An inspection camera tilts inside a clear tube of 90 mm bore; this part holds it. Datum: the tilt axis (the tube's axis) and the part's middle, seen from ahead.

- It turns on a fixed 4 mm axle in two flanged bushes, 5.5 outside, their flanges seated 22 either side of the middle.
- Camera board: 32 square, four screws at 28 centres, on 8 mm spacers. The lens ends 34.5 ahead of the spacers' feet.
- Servo: case 22.8 × 12.2, 15.9 deep under 32.3 ears; screws 19.2 and 8.6 either side of its shaft, which is parallel to the axle, 12 from it. The ears seat 12 left of the middle.
- A 1.5 mm pin, driven into the axle from ahead after assembly, 9 right of the middle, points forward to 8 from the axis. It must stop the tilt at 90° up and down against 0.09 N m.

Dry air; 40 a year.

Bushes, camera, servo and stop all meet in one small piece with pockets on several sides. Printed in PA12, it needs no tool and takes thread-forming screws in plain 1.6 mm pilots.

The plate is 44 × 39 mm, with its front face 4.5 mm ahead of the axis. The lens then ends at 39 and clears the tube by over 5 mm. Bosses of 8.8 mm leave 1.65 mm round the bushes.

The servo lies behind the plate, in a pocket with 0.25 mm to spare on each side, and its ears rest on posts 9 mm deep, of which the window leaves 6 mm at the upper screw.

A 28 mm window gives access for driving the pin. Across the window's right side, from 7.5 mm out, runs a ledge whose face lies 0.75 mm behind the axis, which is the pin's radius. The pin therefore lies flat on it at exactly 90° either way, and one ledge makes both stops. At the pin's tip the load is 0.09 ÷ 0.008 = 11 N.

CAD program (build123d, mm):

```python
"""Camera carrier. x is the tilt axis and z the line of sight."""

import math
from build123d import *

def sin(degrees):
    return math.sin(math.radians(degrees))


def cos(degrees):
    return math.cos(math.radians(degrees))


BUSH_D = 5.5
PIN_D = 1.5
STOP_LEDGE_X = 7.5
MODULE = 0.5
PINION_TEETH = 16
WHEEL_TEETH = 32
GEAR_CENTRES = MODULE * (PINION_TEETH + WHEEL_TEETH) / 2
CARRIER_W, CARRIER_H, CARRIER_FRONT, CARRIER_BACK, CARRIER_KEEL_W, CARRIER_HOLE_D = 44, 39, 4.5, -9.5, 18, 28
CARRIER_EAR_HOLES, CARRIER_EAR_HOLE_D, CARRIER_KEEL_R = (38, 28), 2, 15
SERVO_ANGLE, SERVO_EARS_X = 20, -12
SERVO_U, SERVO_N = GEAR_CENTRES * sin(SERVO_ANGLE), -GEAR_CENTRES * cos(SERVO_ANGLE)
SERVO_L = 22.8
SERVO_W = 12.2
SERVO_DOWN = 15.9
SERVO_OFFSET = -5.3
SERVO_EARS_L = 32.3
SERVO_HOLES = (-19.2, 8.6)
SERVO_POST_L, SERVO_POST_H, SERVO_ROOM = 9, 14.5, 0.25
FORMING_PILOT, CARRIER_PILOT_L = 1.6, 14  # for thread-forming screws of 2 mm
CAMERA_HOLES = 28
UP = (Align.CENTER, Align.CENTER, Align.MIN)
SIDES = (-1, 1)


def frame(origin, x, z):
    return Location(Plane(origin=origin, x_dir=x, z_dir=z))


def grid(middle, pitches):
    return [(middle + a * pitches[0] / 2, b * pitches[1] / 2) for a in SIDES for b in SIDES]


SERVO_PLACE = frame((SERVO_EARS_X, SERVO_U, SERVO_N), (0, 1, 0), (-1, 0, 0))
CARRIER_SERVO_HOLES = [SERVO_PLACE * Pos(x, 0, 0) for x in SERVO_HOLES]
CARRIER_CAMERA_HOLES = [Pos(x, y, CARRIER_FRONT) for x, y in grid(0, (CAMERA_HOLES, CAMERA_HOLES))]

half, room = CARRIER_W / 2, 2 * SERVO_ROOM
with BuildPart() as carrier:
    with BuildSketch(Plane.XZ) as section:
        Polygon((-half, 0), (-CARRIER_KEEL_W / 2, CARRIER_BACK), (CARRIER_KEEL_W / 2, CARRIER_BACK), (half, 0), (half, CARRIER_FRONT), (-half, CARRIER_FRONT), align=None)
        fillet(section.vertices().group_by(Axis.Y)[0], CARRIER_KEEL_R)
    extrude(amount=CARRIER_H / 2, both=True)
    Cylinder(CARRIER_FRONT - 0.1, CARRIER_W, rotation=(0, 90, 0))  # bosses of the bushes
    with Locations((SERVO_EARS_X, SERVO_U + SERVO_OFFSET, 0)):  # posts under the servo's ears
        Box(SERVO_POST_L, SERVO_EARS_L + 2, SERVO_POST_H, align=(Align.MIN, Align.CENTER, Align.MAX))
    with Locations(SERVO_PLACE * Pos(SERVO_OFFSET, 0, 0)):  # room for its case and ears
        with Locations((0, 0, -SERVO_DOWN - SERVO_ROOM)):
            Box(SERVO_L + room, SERVO_W + room, CARRIER_W, align=UP, mode=Mode.SUBTRACT)
        Box(SERVO_EARS_L + room, SERVO_W + room, CARRIER_W, align=UP, mode=Mode.SUBTRACT)
    Hole(CARRIER_HOLE_D / 2)
    with BuildSketch(Plane.XY.offset(-PIN_D / 2)):  # the ledge that meets the stop pin
        Circle(CARRIER_HOLE_D / 2)
        with Locations((STOP_LEDGE_X, 0)):
            Rectangle(CARRIER_W, CARRIER_H, align=(Align.MIN, Align.CENTER), mode=Mode.INTERSECT)
    extrude(amount=CARRIER_BACK / 2)
    with Locations(*grid(0, CARRIER_EAR_HOLES)):
        Hole(CARRIER_EAR_HOLE_D / 2, CARRIER_FRONT)
    Cylinder(BUSH_D / 2, CARRIER_W, rotation=(0, 90, 0), mode=Mode.SUBTRACT)
    with Locations(*CARRIER_CAMERA_HOLES, *CARRIER_SERVO_HOLES):
        Hole(FORMING_PILOT / 2, CARRIER_PILOT_L)

result = carrier.part
```
